In a strain wave gear unit the flexible cup drives this flange, and the robot's arm bolts to it. It turns on crossed rollers. Heights are from the face on the cup; the load sits at 20 mm.

- Load: closed flange; eight M8 on 42 mm from 0°, 10 mm of thread; 20 mm spigot, up to 10 mm long; O-ring 53 × 1 outside all holes.
- Cup: eight M6 screws on 30 mm from 22.5°, reaching 11 mm in; six 3 mm pins on 26 mm at 45, 90, 135, 225, 270 and 315°, driven from the load face until they fill heights −3 to 9 mm.
- Centring plug: 19.99 mm, entering 4 mm from the cup's side.
- Rollers: 38 of 5 × 4.8 mm on 62 mm, centred at 6 mm, axes alternating at 45°; outer races bored 63 mm.
- Seal: lip for 58 mm, touching near 15.5 mm.
- 186 Nm torque, 156 Nm tilt, 112 rpm; 600 a year.

Cutting the inner raceway straight into the flange saves a ring and its fit, so the whole piece is 100Cr6. It is turned and tapped soft; raceway and seal track are then induction hardened and ground.

The raceway is a 90° vee in a 61 mm rim, with a 1.3 mm wide relief at its root so that the grinding wheel can finish both flanks. At 156 Nm the worst roller presses with about 750 N on a 3.4 mm line, near 1,850 MPa, which hardened bearing steel takes.

Above 13.5 mm the flange drops to 58 mm for the seal, with a 1 mm lead-in for its lip. The load face is raised by 0.75 mm inside 53 mm. The O-ring lies round that step, squeezed by a quarter, and seals every hole at once.

M6 threads and pin holes go right through, so the pins can be driven from outside. The two 20 mm bores, 10 mm deep for the load and 5 mm for the plug, leave a 5 mm web between them.

CAD program (build123d, mm):

```python
"""Output flange."""

from math import cos, radians, sin, sqrt, tan
from build123d import *

EDGE = 0.3  # broken edges
LEAD = 0.5  # lead-in chamfers
TAP_DRILL = {3: 2.5, 5: 4.2, 6: 5.0, 8: 6.8}
MOUTH = {3: 3.4, 5: 5.4, 6: 6.6, 8: 8.7}  # countersink at a thread's mouth
DRILL_POINT = 118
HOUSING_H = 27.5
CUP_H = 26
OUTPUT_D, OUTPUT_H = 58, 20
OUTPUT_FACE_D, OUTPUT_STEP = 53, 0.75  # the step takes the 53 x 1 O-ring, which rings every hole in the face under the load's closed flange
OUTPUT_LEAD = 1  # for the seal's lip
OUTPUT_BORE, OUTPUT_BORE_H = 20, 10
OUTPUT_WEB_BORE, SPIGOT_SEAT_H = 10, 5
OUTPUT_PCD, OUTPUT_HOLES = 42, 8
M8_THREAD, M8_DRILLED = 10, 13  # depths
CUP_PCD, CUP_SCREWS = 30, 8
DOWEL_PCD, DOWEL_ANGLES = 26, (45, 90, 135, 225, 270, 315)
DOWEL_D = 3
INNER_RACE_D, INNER_RACE_H = 61, 13.5
ROLLER_PCD = 62
ROLLER_D = 5
VEE = ROLLER_D / sqrt(2)  # from a roller's centre to the root of its raceway
RELIEF_W, RELIEF_DEPTH = 1.3, 0.3  # at the inner raceway's root
RACE_H = 7
REGISTER_H = 2.5
WAVE_H = 9
PLUG_H = 19
PLUG_FLANGE_H = 1
PLUG_SHOULDER_H = 0.5
ADAPTER_H = 17
WAVE_SETTING = ADAPTER_H + WAVE_H + PLUG_SHOULDER_H + PLUG_FLANGE_H
Z_HOUSING = PLUG_H - WAVE_SETTING + ADAPTER_H
Z_SEAM = Z_HOUSING + HOUSING_H
Z_SPLIT = Z_SEAM + RACE_H
Z_ROLLERS = Z_SPLIT - REGISTER_H
Z_OUTPUT = Z_HOUSING + CUP_H
ROLLER_PLANE = Z_ROLLERS - Z_OUTPUT


def polar(d, angle):
    return d / 2 * cos(radians(angle)), d / 2 * sin(radians(angle))


def spaced(count, start=0):
    return [start + 360 * k / count for k in range(count)]


def on_circle(d, angles):
    return [polar(d, angle) for angle in angles]


LOAD_HOLES = on_circle(OUTPUT_PCD, spaced(OUTPUT_HOLES))
CUP_HOLES = on_circle(CUP_PCD, spaced(CUP_SCREWS, 180 / CUP_SCREWS))
DOWEL_HOLES = on_circle(DOWEL_PCD, DOWEL_ANGLES)


def half_section(corners):
    """A half section about Z from corners (diameter, z, break): a positive break is a chamfer, a negative one a radius."""
    with BuildSketch(Plane.XZ) as section:
        with BuildLine():
            Polyline([(d / 2, z) for d, z, *_ in corners], close=True)
        make_face()
        for d, z, size in sorted((corner for corner in corners if len(corner) == 3), key=lambda corner: abs(corner[2])):
            vertex = section.vertices().sort_by_distance((d / 2, z))[0]
            chamfer(vertex, size) if size > 0 else fillet(vertex, -size)
    return section.sketch


def tapped_hole(m, thread, drilled):
    """What a blind tapped hole takes away under z = 0: mouth, thread, core hole and drill point."""
    core = TAP_DRILL[m]
    point = core / 2 / tan(radians(DRILL_POINT / 2))
    with BuildPart() as hole:
        revolve(half_section([(0, 0), (MOUTH[m], 0), (m, (m - MOUTH[m]) / 2), (m, -thread), (core, -thread), (core, -drilled), (0, -drilled - point)]), Axis.Z)
    return hole.part


def face_at(z, up=True):
    return Location((0, 0, z), (0 if up else 180, 0, 0))


INNER_VEE = VEE - (ROLLER_PCD - INNER_RACE_D) / 2  # half the width of the raceway's mouth
INNER_ROOT_D = ROLLER_PCD - 2 * VEE
OUTPUT_SECTION = [
    (OUTPUT_BORE, 0, LEAD), (INNER_RACE_D, 0, LEAD),
    (INNER_RACE_D, ROLLER_PLANE - INNER_VEE), (INNER_ROOT_D + RELIEF_W, ROLLER_PLANE - RELIEF_W / 2),
    (INNER_ROOT_D - 2 * RELIEF_DEPTH, ROLLER_PLANE - RELIEF_W / 2), (INNER_ROOT_D - 2 * RELIEF_DEPTH, ROLLER_PLANE + RELIEF_W / 2),
    (INNER_ROOT_D + RELIEF_W, ROLLER_PLANE + RELIEF_W / 2), (INNER_RACE_D, ROLLER_PLANE + INNER_VEE),
    (INNER_RACE_D, INNER_RACE_H, EDGE), (OUTPUT_D, INNER_RACE_H), (OUTPUT_D, OUTPUT_H - OUTPUT_STEP, OUTPUT_LEAD),
    (OUTPUT_FACE_D, OUTPUT_H - OUTPUT_STEP), (OUTPUT_FACE_D, OUTPUT_H), (OUTPUT_BORE, OUTPUT_H, LEAD),
    (OUTPUT_BORE, OUTPUT_H - OUTPUT_BORE_H), (OUTPUT_WEB_BORE, OUTPUT_H - OUTPUT_BORE_H), (OUTPUT_WEB_BORE, SPIGOT_SEAT_H), (OUTPUT_BORE, SPIGOT_SEAT_H)]

with BuildPart() as flange:
    revolve(half_section(OUTPUT_SECTION), Axis.Z)
    with Locations(face_at(OUTPUT_H)):
        with Locations(LOAD_HOLES):
            add(tapped_hole(8, M8_THREAD, M8_DRILLED), mode=Mode.SUBTRACT)
        with Locations(CUP_HOLES):
            CounterSinkHole(6 / 2, MOUTH[6] / 2, counter_sink_angle=90)
        with Locations(DOWEL_HOLES):
            CounterSinkHole(DOWEL_D / 2, MOUTH[3] / 2, counter_sink_angle=90)

result = flange.part
```
